- Covers the ring of screws that joins a robot's link arm to its elbow reducer, and comes off when they are checked.
- Datum: the elbow axis, and the floor of a round recess in the aluminium casting, 116 mm across and 2 mm deep.
- Below that floor runs a ring-shaped trench, 74 mm inside and 110 outside, with nine M10 screws in it. Their heads end 1 mm below the floor.
- Inside the trench the casting stands level with the floor again, from 74 mm down to a 30 mm hollow in the middle.
- No load but its own weight, while the link arm swings at up to 175°/s.
- Dust and coolant splashes; it should lie flush.
- 300 a year.

Nothing loads this cover, so a plain disc is enough. It is laser-cut from 2 mm 5052 aluminium sheet, which fills the recess flush, weighs about 55 g at the end of a moving arm and doesn't rust. Paint matches it to the casting.

At 114 mm across it has 1 mm of play all round in the recess and overlaps the trench by 2 mm at the rim. The middle of the casting carries the rest.

Two M4 screws hold it, on a 50 mm circle. That puts them in the solid land between the 30 mm hollow and the trench, clear of the M10 heads. Their own low heads stand 2.2 mm proud of the flush disc. Two are enough for so light a disc, and it is off in a minute.

The model, in FreeCAD:

```python
"""Elbow cap."""

import math
import FreeCAD as App
import Part
from FreeCAD import Vector


def polar(radius, angle):
    return radius * math.cos(math.radians(angle)), radius * math.sin(math.radians(angle))


def circle_of(count, diameter, start=0):
    return [polar(diameter / 2, start + 360 * k / count) for k in range(count)]


CAP_D = 114
CAP_T = 2
CAP_SCREWS = circle_of(2, 50, 90)
CLEARANCE = 4.5  # M4

cap = Part.makeCylinder(CAP_D / 2, CAP_T)
for x, y in CAP_SCREWS:
    cap = cap.cut(Part.makeCylinder(CLEARANCE / 2, CAP_T + 2, Vector(x, y, -1)))

result = cap
Part.show(result)
```
